The port hull of a small solar boat has a buoyancy bay aft, which needs a cover that also gives the solar panel's brackets a seat. Measure from the cover's front edge on the hull's centreline: x to port, y aft, in mm.
- Hull top: 202 wide at the front, 181 at y 209 and 136 at y 381; it ends at y 387. A rubber edging at least 4 wide must fit outside the cover, along its sides and across the stern.
- Sponge seal below: a ring 110 x 216 over its outside, centred at y 184, 6 thick in a 4 deep recess.
- M4 inserts for the cover: x ±64 at y 93, 181 and 269.
- M4 inserts for two panel brackets: x -17 at y 17, 37, 306 and 326. The brackets lie flat on the cover and carry part of a 2.3 kg panel.
- Cover screws should not catch lines or feet.
- Full sun, spray; ten a year.

Here the screws have to disappear, which decides the sheet. At 4 mm, a countersink for an M4 head takes about 2.2 mm and leaves 1.8 mm of material under it. The sheet is white ASA for the sun, and it is routed, which suits ten a year.

The cover is 381 mm long. Its sides are single arcs, 174 mm apart at the front, 162 at y 209 and 124 at the stern, which leaves a border on the hull for the edging.

Six countersunk holes stand in two rows outside the seal, 88 mm apart, so the sponge is pressed along both long sides. The four bracket holes are plain, because the bracket lies between screw head and deck. Those screws pass through bracket and cover into the hull, so the panel's weight presses the sheet onto the hull instead of bending it.

The part in OpenSCAD (millimetres):

```openscad
// Port aft deck. Its front edge lies at y = 41, so y is 41 more here than in the brief; z = 0 is its top face.

$fn = 96;

eps = 0.01;
CLEAR = 4.5;  // M4
SINK = 8.96;  // ISO 10642 head, M4
DECK_T = 4;
HULL_X = 328;
DECK_CORNER = 3;
AFT_DECK = [[87, 41], [81, 250], [62, 422]];  // half width and y at the front, on the curve and at the stern
LID_SCREWS = [for (x = [-64, 64], y = [134, 222, 310]) [x, y]];  // flush and white
BRACKET_Y = [68, 357];
BRACKET_SCREW_X = 311;
BRACKET_PITCH = 20;
BRACKET_SCREWS = [for (y = BRACKET_Y, s = [-1, 1]) [BRACKET_SCREW_X - HULL_X, y + s * BRACKET_PITCH / 2]];
ARC_STEPS = 64;

// Centre of the circle through three points.
function arc_centre(a, b, c) =
    let (d = 2 * (a[0] * (b[1] - c[1]) + b[0] * (c[1] - a[1]) + c[0] * (a[1] - b[1])))
    [(a * a * (b[1] - c[1]) + b * b * (c[1] - a[1]) + c * c * (a[1] - b[1])) / d,
     (a * a * (c[0] - b[0]) + b * b * (a[0] - c[0]) + c * c * (b[0] - a[0])) / d];

// Points along the shallow arc from p[0] through p[1] to p[2].
function arc_points(p) =
    let (c = arc_centre(p[0], p[1], p[2]),
         r = norm(p[0] - c),
         a0 = atan2(p[0][1] - c[1], p[0][0] - c[0]),
         a1 = atan2(p[2][1] - c[1], p[2][0] - c[0]))
    [for (i = [0:ARC_STEPS])
        let (a = a0 + (a1 - a0) * i / ARC_STEPS)
        c + r * [cos(a), sin(a)]];

// Round holes from z0 up to z1.
module holes(places, d, z0, z1) {
    for (p = places)
        translate([p[0], p[1], z0])
            cylinder(h = z1 - z0, d = d);
}

module countersinks(places, size, z) {
    for (p = places)
        translate([p[0], p[1], z - size / 2])
            cylinder(h = size / 2 + eps, r1 = 0, r2 = size / 2 + eps);
}

// An outline with straight ends and arched sides; edge gives three points [x, y] of its port side.
module barrel(edge) {
    side = arc_points(edge);
    other = [for (i = [len(side) - 1:-1:0]) [-side[i][0], side[i][1]]];
    offset(r = DECK_CORNER)
        offset(delta = -DECK_CORNER)
            polygon(concat(side, other));
}

difference() {
    translate([0, 0, -DECK_T])
        linear_extrude(height = DECK_T)
            barrel(AFT_DECK);
    holes(concat(LID_SCREWS, BRACKET_SCREWS), CLEAR, -DECK_T - eps, eps);
    countersinks(LID_SCREWS, SINK, 0);
}
```
